- Four keys under an inverter's display, pressed by finger. The key holes must stay watertight to IP65.
- Datum: x from the middle, heights from the unit's lower edge, depths rearward from the front cover's inner face, in mm.
- The cover is 1.5 thick with a 0.3 film on its face. Its key holes are 12.6 square, corners R2.8, at (0,311), (0,336.5) and (±23,323.5).
- Behind each hole a frame has a square collar, 15 inside and 17.4 outside, whose face stands at depth 0.65 and clamps this part on the cover.
- A tactile switch stands behind each key, its button 3.5 across with its top at depth 3.5. It takes 1.6 N and moves 0.25.
- Free room between cover and frame: x ±36.5, heights 297.5 to 346.5.
- Outdoor air up to 40 °C. 60,000 units a year, one set of keys in each.

Four separate keys would need four seals. One silicone mat, 68 x 46 and 0.8 thick, carries all the keys and closes their holes from behind. The collars press it to 0.65, a squeeze of 19%, so each hole has its own seal.

Each key hangs on a web 0.4 thick and 1.5 wide, which just spans the collar's opening. The full 0.8 mat there would be much stiffer and would mask the click of a 1.6 N switch.

The keys are 12 square, with 0.3 to the holes all round so that they don't rub. They rise 2.3 from the mat: through 1.5 of cover and 0.3 of film, and 0.5 beyond. Their top edges are rounded to R0.4.

A stem 4 across behind each key ends at depth 3.3, which is 0.2 short of the switch. Without that gap a slightly thick mat would hold the switch down.

The part is moulded in one shot, with the mould parting at the mat's back.

The model, in CadQuery:

```python
"""Keypad. A silicone mat that seals the key holes from behind, each key on a thin web.

The mat's middle, at height 323, is x = y = 0. Its front face, on the cover's inner face, is z = 0, and z points forward.
"""

import cadquery as cq


class Zone:
    """A rectangle seen from the front: x from the middle, heights from the unit's lower edge."""

    def __init__(self, left, right, low, high):
        self.left, self.right, self.low, self.high = left, right, low, high

    @property
    def size(self):
        return self.right - self.left, self.high - self.low

    @property
    def middle(self):
        return (self.left + self.right) / 2, (self.low + self.high) / 2

    def local(self, spots):
        """The spots as measured from this zone's middle."""
        return [(spot[0] - self.middle[0], spot[1] - self.middle[1]) for spot in spots]


def grid(xs, heights):
    return [(x, h) for h in heights for x in xs]


def pair(half):
    return -half, half


COVER_T = 1.5
KEYS = grid([0], (311, 336.5)) + grid(pair(23), [323.5])
KEY_SIZE = 12
KEY_R = 2.5
KEY_PROUD = 0.8
KEYPAD, KEYPAD_T, KEY_WEB, KEY_STEM_D, KEY_GAP = Zone(-34, 34, 300, 346), 0.8, (1.5, 0.4), 4, 0.2
TACT_HIGH = 9
DISPLAY_Y = 14


def rounded(side, r):
    """A square with rounded corners."""
    return cq.Sketch().rect(side, side).vertices().fillet(r)


spots = KEYPAD.local(KEYS)
moat_depth = KEYPAD_T - KEY_WEB[1]

moats = (
    cq.Workplane("XY")
    .pushPoints(spots)
    .placeSketch(rounded(KEY_SIZE + 2 * KEY_WEB[0], KEY_R + KEY_WEB[0]))
    .extrude(-moat_depth)
)
# the keys rise from the web at the bottom of the moats
keys = (
    cq.Workplane("XY", origin=(0, 0, -moat_depth))
    .pushPoints(spots)
    .placeSketch(rounded(KEY_SIZE, KEY_R))
    .extrude(moat_depth + COVER_T + KEY_PROUD)
)
stems = (
    cq.Workplane("XY")
    .pushPoints(spots)
    .circle(KEY_STEM_D / 2)
    .extrude(-(DISPLAY_Y - TACT_HIGH - COVER_T - KEY_GAP))
)

mat = (
    cq.Workplane("XY")
    .rect(*KEYPAD.size)
    .extrude(-KEYPAD_T)
    .edges("|Z")
    .fillet(KEY_R)
    .cut(moats)
    .union(keys)
    .faces(">Z")
    .edges()
    .fillet(KEY_PROUD / 2)
    .union(stems)
)

result = mat
```
